- This is the turning face of a robot joint, and also the front half of its planet carrier.
- Datum: output face and axis; depths run rearward.
- Moving link: six M5 screws on a 29.2 mm circle at 30°, 90° and so on; three 4 mm dowels on the same circle at 0°, 120° and 240°.
- Output bearing: 45 mm bore, depth 4.8 to 11.8.
- Rotor's front bearing: 13 × 4 mm, depth 7.3 to 11.3. A 5 mm assembly rod must reach it from the front.
- Three planet pins, 5 mm, on the dowels' axes, starting at depth 7.3. Planets are 23.2 mm across; their thrust washers rest at depth 13.1.
- Rear carrier: 42.2 mm across, meets this part at depth 13.1 with three M3 screws at radius 16, at 60°, 180° and 300°. It must be centred.
- Peak: 60 N m; 685 N from this end of each pin; 3.1 kN on the output bearing.
- 6,000 a year.

Threads, pins and a bearing journal crowd into a 45 mm disc, so I use 7075-T6. It is turned from bar, with journal, carrier pilot and rotor bearing seat cut in one chucking so that they run true to each other.

Dowel and pin share an axis, so each bore is stepped: 4 mm from the front, 5 mm from the rear, with a 4.8 mm ledge between on which the pin's chamfer seats. The M5 threads are 8 mm deep and stay blind, with 2.7 mm left behind the drill point.

A rim 2 mm high centres the rear carrier and is cut away where the planets pass. A 48 mm shoulder stops the output bearing. The centre is open at 12 mm for the assembly rod, which still leaves a ledge for the 13 mm bearing. Three pockets, 3.5 mm deep, save weight between the dowels and end 2.1 mm short of the M3 holes.

The model, in CadQuery:

```python
"""Output flange. Output flange and front half of the planet carrier. The three reamed bores take the link's dowels in front and the planet pins behind.

z runs rearward, and z = 0 lies 1.8 behind the output face: a depth from that face is z + 1.8."""

from math import cos, radians, sin, tan
import cadquery as cq

LEAD_IN = 0.3
OUTPUT_BEARING, OUTPUT_BEARING_Z = (45, 58, 7), 3
ROTOR_BEARING = (5, 13, 4)
FRONT_BEARING_Z = 5.5
BOND_PLAY = 0.02
SMALL_SEAT_PRESS = 0.01
OUTPUT_JOURNAL = OUTPUT_BEARING[0] - BOND_PLAY
PLANET_COUNT = 3
PIN_D = 5
PIN_PRESS = 0.02
PIN_DRILL, PIN_DRILLED, PIN_LEDGE = 4.8, 5.3, 5.9
FLANGE_FACE = -1.8
HOLE_R, OUTPUT_THREAD, OUTPUT_MOUTH, DOWEL_D = 14.6, 8, 5.4, 4  # M5 holes, threaded 8 deep, and H7 dowel holes, 7 deep, on one circle
RECESS_D, RECESS_FLOOR, RECESS_CHAMFER, RECESS_FILLET, RECESS_BORE = 17, 2, 0.5, 0.4, 12
POCKET_IN, POCKET_OUT, POCKET_HALF_ANGLE, POCKET_CORNER, POCKET_FILLET, POCKET_DEPTH = 10.6, 18.7, 14.5, 1.6, 0.8, 3.5
FLANGE_SHOULDER_D, FLANGE_BACK, FLANGE_RIM, PILOT_PLAY = 48, 11.3, 13.3, 0.02  # the rim centres the rear carrier's posts
CARRIER_D = 42.2
PLANET_ROOM_R = 12.3
POST_SCREW_R = 16
POST_THREAD = 6
POST_MOUTH = 3.4
PLANET_ANGLES = [k * 360 / PLANET_COUNT for k in range(PLANET_COUNT)]
POST_ANGLES = [a + 60 for a in PLANET_ANGLES]
THREAD_ANGLES = [30 + 60 * k for k in range(6)]
METRIC = {2.5: (0.45, 2.05, 2.9, 4.5, 2), 3: (0.5, 2.5, 3.4, 5.5, 2.5), 5: (0.8, 4.2, 5.5, 8.5, 4)}
DRILL_POINT = 140


def lean(length, angle):
    return length * tan(radians(angle))


def polar(r, angle):
    return r * cos(radians(angle)), r * sin(radians(angle))


def round_piece(*corners):
    """A round piece from the corners (r, z) of its section."""
    return cq.Workplane("XZ").polyline(corners).close().revolve(360, (0, 0, 0), (0, 1, 0))


def drilled_depth(size, thread):
    return thread + 2 * METRIC[size][0]


def tapped_hole(size, thread, mouth):
    """A blind, countersunk metric thread that runs from z = 0 toward +z."""
    core, depth = METRIC[size][1] / 2, drilled_depth(size, thread)
    return round_piece((0, 0), (mouth / 2, 0), (size / 2, (mouth - size) / 2), (size / 2, thread), (core, thread), (core, depth), (0, depth + lean(core, 90 - DRILL_POINT / 2)))


def pocket_cutter():
    """One of the flange's three pockets, on +x."""
    return (
        cq.Workplane("XY", origin=(0, 0, FLANGE_FACE))
        .moveTo(*polar(POCKET_IN, -POCKET_HALF_ANGLE))
        .lineTo(*polar(POCKET_OUT, -POCKET_HALF_ANGLE))
        .threePointArc((POCKET_OUT, 0), polar(POCKET_OUT, POCKET_HALF_ANGLE))
        .lineTo(*polar(POCKET_IN, POCKET_HALF_ANGLE))
        .threePointArc((POCKET_IN, 0), polar(POCKET_IN, -POCKET_HALF_ANGLE))
        .close()
        .extrude(POCKET_DEPTH)
        .edges("|Z").fillet(POCKET_CORNER)
        .faces(">Z").edges().fillet(POCKET_FILLET)
    )


def flange_rear_bore():
    """The flange's bore, (r, z) from the rim that centres the rear carrier to the floor of the rotor bearing's seat"""
    pilot, bearing, c = (CARRIER_D + PILOT_PLAY) / 2, (ROTOR_BEARING[1] - SMALL_SEAT_PRESS) / 2, LEAD_IN
    return [(pilot + c, FLANGE_RIM), (pilot, FLANGE_RIM - c), (pilot, FLANGE_BACK), (bearing + c, FLANGE_BACK), (bearing, FLANGE_BACK - c), (bearing, FRONT_BEARING_Z)]


def flange_front_bore():
    """The flange's bore, (r, z) from the rotor bearing to the recess in its face."""
    recess, bore, c = RECESS_D / 2, RECESS_BORE / 2, LEAD_IN
    return [(bore, FRONT_BEARING_Z), (bore, RECESS_FLOOR + c), (bore + c, RECESS_FLOOR), (recess, RECESS_FLOOR), (recess, FLANGE_FACE + RECESS_CHAMFER),
            (recess + RECESS_CHAMFER, FLANGE_FACE)]


def pin_bore():
    """The planet pin's chamfer seats on the ledge that the reamer leaves"""
    dowel, drill, pin, mouth = DOWEL_D / 2, PIN_DRILL / 2, (PIN_D - PIN_PRESS) / 2, OUTPUT_MOUTH / 2
    return round_piece((0, FLANGE_FACE), (mouth, FLANGE_FACE), (dowel, FLANGE_FACE + mouth - dowel), (dowel, PIN_DRILLED - lean(drill - dowel, 90 - DRILL_POINT / 2)),
                       (drill, PIN_DRILLED), (drill, PIN_LEDGE), (pin, PIN_LEDGE), (pin, FLANGE_BACK - LEAD_IN), (pin + LEAD_IN, FLANGE_BACK), (0, FLANGE_BACK))


def is_recess_corner(edge):
    return edge.geomType() == "CIRCLE" and abs(edge.radius() - RECESS_D / 2) < 1e-4 and abs(edge.Center().z - RECESS_FLOOR) < 1e-4


seat, shoulder, seat_end, c = OUTPUT_JOURNAL / 2, FLANGE_SHOULDER_D / 2, OUTPUT_BEARING_Z + OUTPUT_BEARING[2], LEAD_IN
flange = round_piece((seat - c, FLANGE_FACE), (seat, FLANGE_FACE + c), (seat, seat_end), (shoulder, seat_end), (shoulder, FLANGE_RIM), *flange_rear_bore(), *flange_front_bore())
flange = flange.edges().filter(is_recess_corner).fillet(RECESS_FILLET)

planet_room = cq.Workplane("XY").circle(PLANET_ROOM_R).extrude(FLANGE_RIM - FLANGE_BACK)
for angle in PLANET_ANGLES:  # the planets pass through the rim
    flange = flange.cut(planet_room.translate((*polar(HOLE_R, angle), FLANGE_BACK)))

pocket = pocket_cutter()
for angle in POST_ANGLES:
    flange = flange.cut(pocket.rotate((0, 0, 0), (0, 0, 1), angle))

output_hole = tapped_hole(5, OUTPUT_THREAD, OUTPUT_MOUTH)
for angle in THREAD_ANGLES:
    flange = flange.cut(output_hole.translate((*polar(HOLE_R, angle), FLANGE_FACE)))

pin_hole = pin_bore()
for angle in PLANET_ANGLES:
    flange = flange.cut(pin_hole.translate((*polar(HOLE_R, angle), 0)))

post_hole = tapped_hole(3, POST_THREAD, POST_MOUTH).rotate((0, 0, 0), (1, 0, 0), 180)
for angle in POST_ANGLES:
    flange = flange.cut(post_hole.translate((*polar(POST_SCREW_R, angle), FLANGE_BACK)))

result = flange
```
